The battery's converter has three phases, each with a choke switched at 80 kHz. Please design its core.

Each choke carries 34 A. It needs about 12 µH without load and may fall to about 9 µH at full current. The winding is two halves in parallel, each with 12 turns of three enamelled 1.5 mm wires. Allow 3.5 mm for it on every face of the core, and leave the bore open enough for a hook winder.

The chokes stand in a line at 48 mm centres, between the circuit board and a cast heat sink 25 mm from it. A paper washer takes 0.5 mm of that and a pressed thermal pad 3 mm. The heat sink meets the pad on a ring land of 32 mm mean diameter, 5 mm wide. Expect the casting to reach about 100 °C. Yearly need: 12,000 cores.

With 12 turns at 34 A, the core must store energy without saturating. An ungapped ferrite ring would saturate, so I use insulated Fe-Si-Al powder of permeability 60, whose gaps are spread through the material. It is pressed to shape and baked.

Height follows from the room: 25 − 0.5 − 3 − 2 × 3.5 = 14.5 mm. An outside diameter of 40 mm becomes 47 mm when wound, 1 mm less than the spacing. The 24 mm bore passes 72 wires in two layers, and 17 mm stays open for the hook. A 20 mm bore would hold 69 at most.

That leaves a section of 115 mm² on a mean path of 100.5 mm. Inductance is 4π × 10⁻⁷ × 60 × 12² × 115 × 10⁻⁶ / 0.1005 = 12.4 µH. I estimate 9 µH at 34 A, still to be tested. 

The thick wire bears on the rims. They are therefore rounded to 1 mm, and the core gets 110 µm of epoxy paint.

The part in build123d (millimetres):

```python
"""Choke core. z = 0 is the winding's face on the paper washer, 0.5 from the board; the core begins 3.5 above it."""

from build123d import *

CORE_OD = 40
CORE_ID = 24
CORE_H = 14.5
WINDING = 3.5
CORE_R = 1


def outline(corners, radius=0):
    """A face through corners (x, y) or (x, y, radius)."""
    if sum(a[0] * b[1] - b[0] * a[1] for a, b in zip(corners, [*corners[1:], corners[0]])) < 0:
        corners = corners[::-1]
    with BuildSketch() as sketch:
        Polygon(*[c[:2] for c in corners], align=None)
        for x, y, *own in corners:
            if r := own[0] if own else radius:
                fillet(sketch.vertices().sort_by_distance((x, y, 0))[0], r)
    return sketch.face()


def box_corners(x0, x1, y0, y1):
    return [(x0, y0), (x1, y0), (x1, y1), (x0, y1)]


def ring_section(grow, arch=0):
    return Plane.XZ * outline(box_corners(CORE_ID / 2 - grow, CORE_OD / 2 + grow, WINDING - grow - arch, WINDING + CORE_H + grow + arch), CORE_R + grow + arch)


with BuildPart() as core:
    revolve(ring_section(0), Axis.Z)

result = core.part
```
